Gripper fingers need a soft face so that they hold smooth or delicate parts without marking them. The face covers a flat metal plate, 22 wide and 37.5 long, whose two corners at the finger's tip are rounded to 4.5. Three 3 mm holes run through the plate on its middle line, 6.85, 14.75 and 22.65 from its square end: the outer two are threaded M3, and the middle one takes a dowel. The face may add up to 2 mm. Each finger presses with up to 235 N, and the face must not peel when a part is dragged out sideways. It meets dust, splashes and damp soil, and the other finger's face when the gripper shuts empty. We need 6,000 a year.

Full grip spreads 235 N over 816 mm², or 0.29 MPa, which silicone bears without damage. It also stands up to water and damp soil.

The face is 1.5 mm thick: soft enough to settle on an uneven part, and thin enough that the part doesn't sway on it. It follows the plate's outline exactly, so no free edge hangs over to catch.

A cut sheet glued on would start to peel at its edges. Here the plate stands in the mould and the silicone is pressed onto it, so moulding and joining are one step. Silicone doesn't bond to bare metal, so the plate's front is degreased and coated with a primer for silicone first. Then M3 grub screws in the two threads and a pin in the dowel's hole, all flush with the plate's front, keep the silicone out. They are taken out after moulding. The front is plain and flat. That keeps the mould simple, and dirt wipes off.

The part in CadQuery (millimetres):

```python
"""Pad rubber, as it sits on the finger: z counts from the back of the 5 mm plate, and y from the fingertip's pivot toward the finger's tip."""

import cadquery as cq

PAD_W = 22
PAD_L = 37.5
PAD_T = 5
RUBBER_T = 1.5
PAD_Z = 6.65

rubber = (
    cq.Workplane("XY", origin=(0, PAD_Z, PAD_T))
    .box(PAD_W, PAD_L, RUBBER_T, centered=(True, False, False))
    .edges("|Z and >Y")
    .fillet(4.5)
)

result = rubber
```
